Behind the velvet on the curved front of a jewelry tray there has to be something that keeps it smooth. That is this part's job; 3,000 are needed a year.

Datum: the middle of the tray's width, at the top of the floor's velvet.

- The wall's inner face has a crown of 58 mm radius, 25 degrees each way, then flanks 51.5 mm long, then hollows of 94 mm radius, and a short straight to the end walls, 112 mm left and right.
- The wall's top is at 25.5 mm, and its edge is rounded over the last 1 mm. The lining should stop below the rounding.
- The velvet is 0.5 mm thick. It is folded over the part's top and ends and glued down both faces.
- The finished lining may be up to 2.1 mm thick, as the tray's velvet-covered dividers and the end walls' linings begin there. It carries no load.

Card 1 mm thick is stiff enough to hold the velvet flat, yet it bends to the crown by hand: at 57 mm radius its faces stretch by only 0.5 / 57, under 1 %. So it can be die-cut flat, as a strip about 237 x 24 mm, and take its curve as it is glued to the wall.

The height follows from the rim. With 0.5 mm of velvet over the top, the lining ends at 24.5 mm, where the wall's rounding begins. Each end stops 0.6 mm short of the end wall: 0.5 for the folded velvet and 0.1 to slip it in. One piece covers the whole front, so no joint shows on the curve.

CAD program (CadQuery, mm):

```python
"""Tray front card."""

from math import cos, radians, sin
import cadquery as cq

CASE_W = 258
CASE_D = 128
WALL = 8
EASE = 1
GLUE_GAP = 0.1
INNER_HALF = CASE_W / 2 - WALL
BULGE, CROWN_R, HOLLOW_R, SWEEP = 36, 72, 80, 25
FLANK = (BULGE - (CROWN_R + HOLLOW_R) * (1 - cos(radians(SWEEP)))) / sin(radians(SWEEP))
WAVE_HALF = (CROWN_R + HOLLOW_R) * sin(radians(SWEEP)) + FLANK * cos(radians(SWEEP))
CLOTH, CARD = 0.5, 1
LINING = CARD + 2 * CLOTH
TRAY_H = 30
TRAY_END = 7
TRAY_FRONT = 4
TRAY_PLAY = 2
TRAY_FLOOR = 2.5
TRAY_FIELD = 1.5
TRAY_HALF = INNER_HALF - TRAY_PLAY
TRAY_OUT = -WALL - TRAY_PLAY  # its front, measured outward from the front of the case
TRAY_WALL_H = TRAY_H - TRAY_FLOOR
TRAY_LINING_H = TRAY_WALL_H - TRAY_FIELD - CLOTH - EASE
POCKET_HALF = TRAY_HALF - TRAY_END
POCKET_OUT = TRAY_OUT - TRAY_FRONT


def serpentine(outline, out, half, way=1):
    """The run along the front, `out` outside the face of the case, from x = -half to half (way=-1: back again)."""
    front = -CASE_D - out

    def hollow(side, angle):
        r, a = HOLLOW_R - out, radians(angle)
        return side * (WAVE_HALF - r * sin(a)), front - r * (1 - cos(a))

    def crown(side, angle):
        r, a = CROWN_R + out, radians(angle)
        return side * r * sin(a), front - BULGE + r * (1 - cos(a))

    return (
        outline.lineTo(*hollow(-way, 0))
        .threePointArc(hollow(-way, SWEEP / 2), hollow(-way, SWEEP))
        .lineTo(*crown(-way, SWEEP))
        .threePointArc(crown(way, 0), crown(way, SWEEP))
        .lineTo(*hollow(way, SWEEP))
        .threePointArc(hollow(way, SWEEP / 2), hollow(way, 0))
        .lineTo(way * half, front)
    )


def band(out, half, thickness, height):
    """A strip that stands on edge along a run."""
    outer, inner = out + thickness / 2, out - thickness / 2
    outline = cq.Workplane("XY").moveTo(-half, -CASE_D - outer)
    outline = serpentine(outline, outer, half).lineTo(half, -CASE_D - inner)
    return serpentine(outline, inner, half, way=-1).close().extrude(height)


height = TRAY_LINING_H

result = band(POCKET_OUT - LINING / 2, POCKET_HALF - CLOTH - GLUE_GAP, CARD, height - CLOTH)
```
